- Job: the foot of one side of a table tennis table's trolley. It joins two casters, two cross tubes and a central column.
- Datum: mid-length, at the height of the cross tubes' axes. Positions run along the beam.
- At ±236 mm: vertical caster screws from below, 12 mm shoulder, M10 end with a nut on top. The casters swivel, and their axles trail 32 mm from the screws.
- At ±256 mm: horizontal cross tubes from the inner side, 16 mm outside, with M8 threads in their ends.
- At ±70 mm: upright guide rods, 16 mm, dropped in from above. They must stand in the beam without fasteners.
- At ±150 mm: 4.2 mm screws, driven from the inner side into a cover on the outer side.
- At 0: a 30 mm square steel column stands on top.
- Load: 930 N down the column, carried by the casters.
- Room: the cover's opening is 566 mm long.
- Dry indoor use; 40,000 a year.

The column's 930 N acts midway between caster screws 472 mm apart, and the wheels stand 536 mm apart when both trail outward, so the beam mainly needs depth. I take S235 box tube, 40 mm deep, 30 mm wide, 1.5 mm wall, sawn to 560 mm. The worst section is at a guide hole, with the wheels outward: 465 N x 198 mm over about 1460 mm³ is 63 MPa, well under the steel's yield of 235 MPa.

The holes do the locating. Each caster screw passes a 12.3 mm hole in the lower wall, and its shoulder stops inside the upper wall, which has a 10.2 mm hole. The nut therefore clamps one wall and cannot crush the tube. The cross tubes enter through 16.5 mm holes and butt against the outer wall, where 8.4 mm holes take their bolts. The cover screws work the same way, with 9 and 4.6 mm holes.

The guide holes go through the top wall only, so the rods stand on the floor of the tube. The beam is powder coated after the column is welded on.

The part in OpenSCAD (millimetres):

```openscad
// Base beam, along Z from one end; the brief's datum is at Z = 280. X points up, Y to the inner side.

$fn = 96;

SCREW_CLEAR = 4.6;
CROSS_X = 256;
GUIDE_X = 70;
BEAM_W = 40;
BEAM_H = 30;
BEAM_WALL = 1.5;
BEAM_R = 3;
BEAM_L = 560;
TUBE_HOLE = 16.5;
COVER_SCREW_X = 150;
STEM_X = 236;
STEM_BORE = 12.3;
X = [1, 0, 0];
Y = [0, 1, 0];
eps = 0.01;

// A hole along X or Y through the near wall of the beam.
module across(way, d, z, depth) {
    size = way.x != 0 ? BEAM_W : BEAM_H;
    translate([0, 0, z] - way * (size / 2 + eps))
        rotate([0, 90, atan2(way.y, way.x)])
            cylinder(d = d, h = depth + eps);
}

// Holes in line through both walls: what passes the wide one bears on the inside of the other wall.
module stepped(way, near_d, far_d, z) {
    across(way, near_d, z, depth = 6);
    across(-way, far_d, z, depth = 6);
}

module bar_profile(w, h, r) {
    offset(r = r)
        square([w - 2 * r, h - 2 * r], center = true);
}

difference() {
    linear_extrude(height = BEAM_L)
        difference() {
            bar_profile(BEAM_W, BEAM_H, BEAM_R);
            bar_profile(BEAM_W - 2 * BEAM_WALL, BEAM_H - 2 * BEAM_WALL, BEAM_R - BEAM_WALL);
        }

    for (s = [-1, 1]) {
        stepped(X, STEM_BORE, 10.2, BEAM_L / 2 + s * STEM_X);
        across(-X, TUBE_HOLE, BEAM_L / 2 + s * GUIDE_X, depth = 10);
        stepped(-Y, TUBE_HOLE, 8.4, BEAM_L / 2 + s * CROSS_X);
        stepped(-Y, 9, SCREW_CLEAR, BEAM_L / 2 + s * COVER_SCREW_X);
    }
}
```
